A camera boom on an underwater vehicle is turned by a hydraulic rotary actuator. Between the actuator's output flange and the boom's two upright pivot plates we need a foot that can be unbolted. The datum is the centre of the flange.

- Flange: 170 mm across, four M10 threads, 22 mm deep, at x = ±36, y = ±61.
- Pivot plates: aluminium, 12 mm thick, welded on top with their middles at y = ±41, from x = -60 to 70.
- The screws go in from above after welding.
- Loads: 800 N m about the actuator's axis; up to 920 N m tilting the boom up or down.
- Seawater; painted parts around it.
- Four a year.

A plain disc is enough. It is 170 mm across like the flange, so nothing overhangs, and it just holds the pivot plates' feet: at y = 47 the disc is still 70.8 mm to each side, and they reach 70.

I take 12 mm 5052-H32, laser-cut. It welds to the aluminium pivot plates and matches their thickness, so the heat is shared evenly. The disc is painted once it is welded.

Four 11 mm holes match the M10 threads. They lie 71 mm from the axis, so even without friction 800 N m puts only 2.8 kN on each screw, or 24 MPa on the hole's wall. Tilting puts about 920 / 0.072 / 2 = 6.4 kN on a screw, which an M10 carries easily. A 16 mm head stands 6 mm clear of the pivot plate, so the weld there must stay small.

The model, in CadQuery:

```python
"""Turret base. The origin is in the middle of the disc's thickness, 6 mm above the flange's face; Z is up."""

import cadquery as cq

PLATE = 12
SLEW_D = 170
SLEW_BOLTS = [(x, y) for x in (-36, 36) for y in (-61, 61)]
CLEAR = {3: 3.4, 4: 4.5, 5: 5.5, 6: 6.6, 8: 9, 10: 11, 12: 13.5, 16: 17.5, 20: 22}

diameter = SLEW_D
thickness = PLATE
holes = SLEW_BOLTS
hole = CLEAR[10]

result = (
    cq.Workplane("XY", origin=(0, 0, -thickness / 2))
    .circle(diameter / 2)
    .pushPoints(holes)
    .circle(hole / 2)
    .extrude(thickness)
)
```
